This line takes hot isobutane, at up to 15 bar, from a refrigerator's compressor to the tube that warms the door frame. Measured from the cabinet's middle, its rear face and the floor, the compressor's outlet is a socket of 6.5 mm bore that opens to the right, with its mouth 100 mm right, 85 mm forward and 130 mm up; the frame tube is 4.76 mm outside and ends 160 mm right, 130 mm forward and 72 mm up, pointing to the rear. The compressor stands on rubber and shakes when it starts and stops, the joints must stay tight for ten years, and the yearly need is 3,000.

The two ends differ in size, face different ways and move against each other. Soft copper tube of 6.35 x 0.7 mm suits both without a fitting: it enters the 6.5 mm socket, and its own 4.95 mm bore takes the 4.76 mm frame tube. Each joint laps 10 mm, with a gap of about 0.1 mm a side or less for the brazing metal to fill.

The line runs right, then down, then forward. With legs in three directions it can bend or twist a little whichever way the compressor moves, where a short straight link would pass the movement to the brazed joints. Both bends have a 15 mm radius, so one bending tool makes them, and 28 mm of straight tube is left between them.

Pressure hardly loads the wall: 1.5 x 6.35 / (2 x 0.7) = 7 MPa, which copper softened by the torch still bears easily.

The model, in CadQuery:

```python
"""Discharge line.

The origin is at the cabinet's middle, its front face and the floor; x points right, y to the rear and z up.
The rear face, from which the brief measures, is y = 580.
"""

import cadquery as cq

PIPE = (6.35, 0.7, 15)
SOCKET = 10  # lap of the brazed joints
STUB_X = 100
DISCHARGE_YZ = (495, 130)
LOOP_Z = (72, 1801)
TAIL_X = (160, 245)
TAIL_Y = 450
DISCHARGE_PATH = [(STUB_X - SOCKET, *DISCHARGE_YZ), (TAIL_X[0], *DISCHARGE_YZ), (TAIL_X[0], DISCHARGE_YZ[0], LOOP_Z[0]), (TAIL_X[0], TAIL_Y - SOCKET, LOOP_Z[0])]


def elbows(corners, r):
    """A line through square corners, rounded to r."""
    points = [cq.Vector(*p) for p in corners]
    edges = []
    start = points[0]
    for before, corner, after in zip(points, points[1:], points[2:]):
        a, b = ((p - corner).normalized() * r for p in (before, after))
        edges.append(cq.Edge.makeLine(start, corner + a))
        edges.append(cq.Edge.makeTangentArc(corner + a, a * -1, corner + b))
        start = corner + b
    edges.append(cq.Edge.makeLine(start, points[-1]))
    return cq.Wire.assembleEdges(edges)


def tube(corners, d, wall, r):
    """Tube bent through the corners."""
    direction = cq.Vector(*corners[1]) - cq.Vector(*corners[0])
    return (
        cq.Workplane(cq.Plane(origin=corners[0], normal=direction))
        .circle(d / 2)
        .circle(d / 2 - wall)
        .sweep(elbows(corners, r))
    )


result = tube(DISCHARGE_PATH, *PIPE)
```
